This is the wheel that lifts the load in a 500 kg chain hoist, in one piece with its shaft. It must move 153 mm of 5 x 15.3 mm chain (links 17 mm wide) per turn and pull 4.9 kN.

Measured from the chain's middle plane, two 6005 bearings (bore 25 mm) lie from 16 to 28 mm, one on each side. On one side a gear with a 23 mm bore sits from 32 to 58 mm. It brings 120 Nm, and 155 Nm when the overload clutch slips. An M8 screw with a washer holds it on. On the other end a limit switch is driven through an M6 thread. A 6 mm thick stripper reaches round the wheel's core with a 31.2 mm opening. The housing leaves a room 58 mm across and 28 mm wide. One per hoist, 150 a year, in grease.

A turn of 153 mm is ten links of 15.3 mm. Every second link lies flat, so the wheel needs five pockets. They are 18 mm wide for the 17 mm links, with flanks that open outward so that a link can swing in and out. Between them runs a groove 6.5 mm wide down to a 30 mm core, for the upright links and the stripper.

The gear's torque decides the keys. At 155 Nm the 23 mm seat passes 13.5 kN. One 8 x 22 mm key, bearing on 14 x 3 mm, would see about 320 MPa. Two opposite keys never share evenly and count as one and a half, which brings it down to about 214 MPa.

The wheel is 54 mm across and 26 mm wide, with 30 mm collars that set the bearings. It is turned from 16MnCr5, and the pockets and keyways are milled. It is case-hardened between the journals against chain wear, then ground on them. Grinding between centres needs a 60 degree cone in each end, as a plain tapped hole would give the centre only the sharp edge of its thread to run on. So the M8 hole opens in a cone 10 mm across, and the M6 hole in one of 8 mm. Each is 1.7 mm deep, and leaves 14 mm of the M8 thread and 9 mm of the M6.

The part in build123d (millimetres):

```python
"""Chain wheel."""

import math
from collections import namedtuple
from build123d import *

SECOND_Z = (-58, -38)
SECOND_BORE = 23
SECOND_HUB = (40, 6)
POCKETS = 5
WHEEL_OD, WHEEL_HALF, POCKET_W, LINK_ROOT, LINK_GAP = 54, 13, 18, 30, 6.5
POCKET_FLANK = [(20.2, 3), (22.7, 4.2), (24, 6), (25, 8.4), (28.5, 10.6)]
GUIDE_T = 22
GUIDE_SPIGOT = (58, 8)
PITCH = {3: 0.5, 4: 0.7, 5: 0.8, 6: 1, 8: 1.25, 10: 1.5, 12: 1.75, 16: 2, 20: 1.5, 25: 1.5, 36: 1.5}
KEYS = {3: (3, 1.8, 1.4), 4: (4, 2.5, 1.8), 5: (5, 3, 2.3), 8: (7, 4, 3.3)}  # DIN 6885: height, depth in the shaft, depth in the hub
ON_BASE = (Align.CENTER, Align.CENTER, Align.MIN)
Z = Vector(0, 0, 1)
Bore = namedtuple("Bore", "at along d depth kind sink", defaults=("drill", 0))  # kind: drill, ream, dowel, tap or blind tap


def facing(point, way):
    """A place at a point, with its Z along a direction."""
    return Plane(origin=Vector(point), z_dir=way).location


def pilot_depth(bore):
    """How deep a hole is drilled: past the thread or the reamed length if it is blind."""
    return bore.depth + {"blind tap": 3 * PITCH.get(bore.d, 0), "dowel": 1}.get(bore.kind, 0)


def drill(bores):
    """Cuts holes in the piece that is being built. Threads are plain, at the major diameter."""
    for bore in {b[2:]: b for b in bores}.values():
        with Locations(*[facing(b.at, b.along) for b in bores if b[2:] == bore[2:]]):
            Cylinder(bore.d / 2, bore.depth, align=ON_BASE, mode=Mode.SUBTRACT)
            if pilot_depth(bore) > bore.depth:
                Cylinder((bore.d - (PITCH[bore.d] if "tap" in bore.kind else 0.2)) / 2, pilot_depth(bore), align=ON_BASE, mode=Mode.SUBTRACT)
            if bore.sink:
                Cone(bore.sink / 2, bore.d / 2, (bore.sink - bore.d) / 2, align=ON_BASE, mode=Mode.SUBTRACT)


def figure(points, plane=Plane.XY, holes=()):
    """A sketch through corners (x, y) or (x, y, radius), less round holes (x, y, diameter)."""
    with BuildSketch(plane) as sketch:
        with BuildLine():
            Polyline(*[p[:2] for p in points], close=True)
        make_face()
        for radius in {p[2] for p in points if len(p) > 2}:
            corners = [p[:2] for p in points if p[2:] == (radius,)]
            fillet([v for v in sketch.vertices() if any(math.dist((v.X, v.Y), c) < 1e-4 for c in corners)], radius)
        for x, y, d in holes:
            with Locations((x, y)):
                Circle(d / 2, mode=Mode.SUBTRACT)
    return sketch.sketch


def corners(box, radius=0, inset=0):
    x0, x1, y0, y1 = box
    tail = (radius,) if radius else ()
    return [(x0 + inset, y0 + inset, *tail), (x1 - inset, y0 + inset, *tail), (x1 - inset, y1 - inset, *tail), (x0 + inset, y1 - inset, *tail)]


def stepped(z, steps, lead=0.5):
    """The outline (radius, z) of a shaft that starts at z and runs through steps (diameter, end), with a chamfer at each end."""
    line = []
    for d, end in steps:
        line += [(d / 2, z), (d / 2, end)]
        z = end
    (r0, z0), (r1, z1) = line[0], line[-1]
    return [(r0 - lead, z0), (r0, z0 + lead), *line[1:-1], (r1, z1 - lead), (r1 - lead, z1)]


def section(outside, inside=None):
    """Half the section of a turned piece."""
    return figure([*outside, *reversed(inside or [(0, outside[0][1]), (0, outside[-1][1])])], Plane.XZ)


def key_seat(d, width, length, z, side=1):
    """A closed keyway on the +X or the -X side of a shaft."""
    with BuildSketch(Plane.YZ.offset(side * (d / 2 - KEYS[width][1]))) as way:
        with Locations((0, z)):
            SlotOverall(length, width, rotation=90)
    extrude(way.sketch, side * width, mode=Mode.SUBTRACT)


BEARING_Z = WHEEL_HALF + 3
GUIDE_END = GUIDE_T + GUIDE_SPIGOT[1]
HUB_Z = SECOND_Z[1] + SECOND_HUB[1]
CHAIN_WHEEL = stepped(SECOND_Z[0] + 0.5, [(SECOND_BORE, HUB_Z), (25, -BEARING_Z), (LINK_ROOT, -WHEEL_HALF), (WHEEL_OD, WHEEL_HALF), (LINK_ROOT, BEARING_Z), (25, GUIDE_END)])
CHAIN_WHEEL_KEY = (SECOND_BORE, 8, 22, (SECOND_Z[0] + HUB_Z) / 2)
CHAIN_WHEEL_BORES = [Bore((0, 0, SECOND_Z[0] + 0.5), Z, 8, 16, "blind tap"), Bore((0, 0, GUIDE_END), -Z, 6, 11, "blind tap")]


def chain_pocket():
    """The room for one flat link, on the wheel's +X side."""
    with BuildPart() as part:
        for height, half in POCKET_FLANK:
            with BuildSketch(Plane.YZ.offset(height)):
                SlotCenterToCenter(2 * half, POCKET_W)
        loft(ruled=True)
    return part.part


pocket = chain_pocket()
with BuildPart() as part:
    revolve(section(CHAIN_WHEEL), Axis.Z)
    revolve(figure(corners((LINK_ROOT / 2, WHEEL_OD, -LINK_GAP / 2, LINK_GAP / 2)), Plane.XZ), Axis.Z, mode=Mode.SUBTRACT)
    with PolarLocations(0, POCKETS):
        add(pocket, mode=Mode.SUBTRACT)
    for side in (-1, 1):
        key_seat(*CHAIN_WHEEL_KEY, side)
    drill(CHAIN_WHEEL_BORES)
    for bore in CHAIN_WHEEL_BORES:  # the 60 degree centres for grinding, 2 mm wider than the threads
        with Locations(facing(bore.at, bore.along)):
            Cone(bore.d / 2 + 1, bore.d / 2, math.sqrt(3), align=ON_BASE, mode=Mode.SUBTRACT)

result = part.part
```
